We are looking for the shell of a bicycle's front hub; 3,000 a year. All distances are from the wheel's middle plane, the same on both sides.

Two sealed bearings, 28 mm outside and 8 mm wide, sit with their outer faces at 42 mm. The axle between them is 15 mm thick. Thirty-six spokes of 2 mm wire, half on each side, are cut for holes on a 42 mm circle at 30 mm and bent for a flange 3 mm thick. The two sides are staggered by half a pitch. Each spoke pulls with 900 N, about 25° off a tangent.

Beyond 38 mm from the middle, the fork leaves a radius of 20 mm.

A hard landing puts 1,470 N on the wheel. It has no brake and no drive. Mud and hose water are normal.

With no torque to carry, the shell only has to space two bearings and anchor the spokes. The flanges stand far out from a thin barrel, so I forge it in aluminium 6061 and turn it from both ends; cut from bar, most of the metal would be chips.

The bearing seats are 27.985 mm. The outer rings turn under a load that stands still, so they need this press fit or they would creep. Around them the shell is 34 mm, a wall of 3 mm, inside the fork's 20 mm radius.

Between the bearings the bore is 20 mm, which clears the axle and leaves a shoulder for each ring. The barrel narrows to about 25.3 mm, a wall of 2.7 mm.

The flanges are 49 mm across. Beyond each 2.4 mm hole that leaves 2.3 mm of metal. Even a purely radial pull would shear it at only 900 / (2 × 2.3 × 3) = 65 MPa.

The model, in FreeCAD:

```python
"""Front hub."""

import math

import FreeCAD as App
import Part
from FreeCAD import Vector

FRONT_HALF = 50
BEARINGS = {"6001": (12, 28, 8), "6901": (12, 24, 6), "6903": (17, 30, 7), "686": (6, 13, 5)}  # sealed
HOUSING_FITS = {"6001": -0.015, "6901": -0.012, "6903": 0.02, "686": -0.06}  # this hub takes the 6001, at N7; the other sizes sit elsewhere on the bicycle
SEATS = {name: (od + HOUSING_FITS[name], width) for name, (_, od, width) in BEARINGS.items()}
SPOKES = 36
SPOKE_HOLE = 2.4
FLANGE_T = 3
FLANGE_LAND = 3.5
HUB_BORE = 20
FRONT_FLANGE = (21, 30)
LOCK_NUT_T = 8
FRONT_END = FRONT_HALF - LOCK_NUT_T


def both_ends(*corners):
    """The corners, and their mirror image about z = 0."""
    return [*corners, *[(r, -z) for r, z in reversed(corners) if z]]


def corner_arc(before, corner, after, radius):
    """The start, middle and end of the arc that rounds a corner."""
    u = (before - corner).normalize()
    v = (after - corner).normalize()
    half = u.getAngle(v) / 2
    setback = radius / math.tan(half)
    middle = corner + (u + v).normalize() * (radius / math.sin(half) - radius)
    return [corner + u * setback, middle, corner + v * setback]


def rounded_profile(corners, radii):
    """A face in the XZ plane, with the corners named in radii rounded."""
    points = [Vector(r, 0, z) for r, z in corners]
    joints = []
    for i, corner in enumerate(corners):
        if corner in radii:
            after = points[(i + 1) % len(points)]
            joints.append(corner_arc(points[i - 1], points[i], after, radii[corner]))
        else:
            joints.append([points[i]])
    edges = []
    for i, joint in enumerate(joints):
        edges.append(Part.LineSegment(joints[i - 1][-1], joint[0]).toShape())
        if len(joint) == 3:
            edges.append(Part.Arc(*joint).toShape())
    return Part.Face(Part.Wire(edges))


def front_hub_body():
    (od, width), (r, z) = SEATS["6001"], FRONT_FLANGE
    rim = r + FLANGE_LAND
    waist = (12, 0)
    root = (15, z - FLANGE_T / 2)
    corners = both_ends(
        waist,
        root,
        (rim, z - FLANGE_T / 2),
        (rim, z + FLANGE_T / 2),
        (17, z + FLANGE_T / 2),
        (17, FRONT_END - 1),
        (16, FRONT_END),
        (od / 2, FRONT_END),
        (od / 2, FRONT_END - width),
        (HUB_BORE / 2, FRONT_END - width),
    )
    profile = rounded_profile(corners, {root: 3, (root[0], -root[1]): 3, waist: 120})
    return profile.revolve(Vector(0, 0, 0), Vector(0, 0, 1), 360)


def spoke_holes(flange, side):
    """The holes of one flange; those of the other side lie halfway between them."""
    r, z = flange
    step = 360 / SPOKES
    start = step / 2 if side > 0 else 3 * step / 2
    holes = []
    for i in range(SPOKES // 2):
        angle = math.radians(start + 2 * i * step)
        base = Vector(r * math.cos(angle), r * math.sin(angle), side * z - FLANGE_T / 2)
        holes.append(Part.makeCylinder(SPOKE_HOLE / 2, FLANGE_T, base))
    return holes


result = front_hub_body().cut(spoke_holes(FRONT_FLANGE, 1) + spoke_holes(FRONT_FLANGE, -1))
Part.show(result)
```
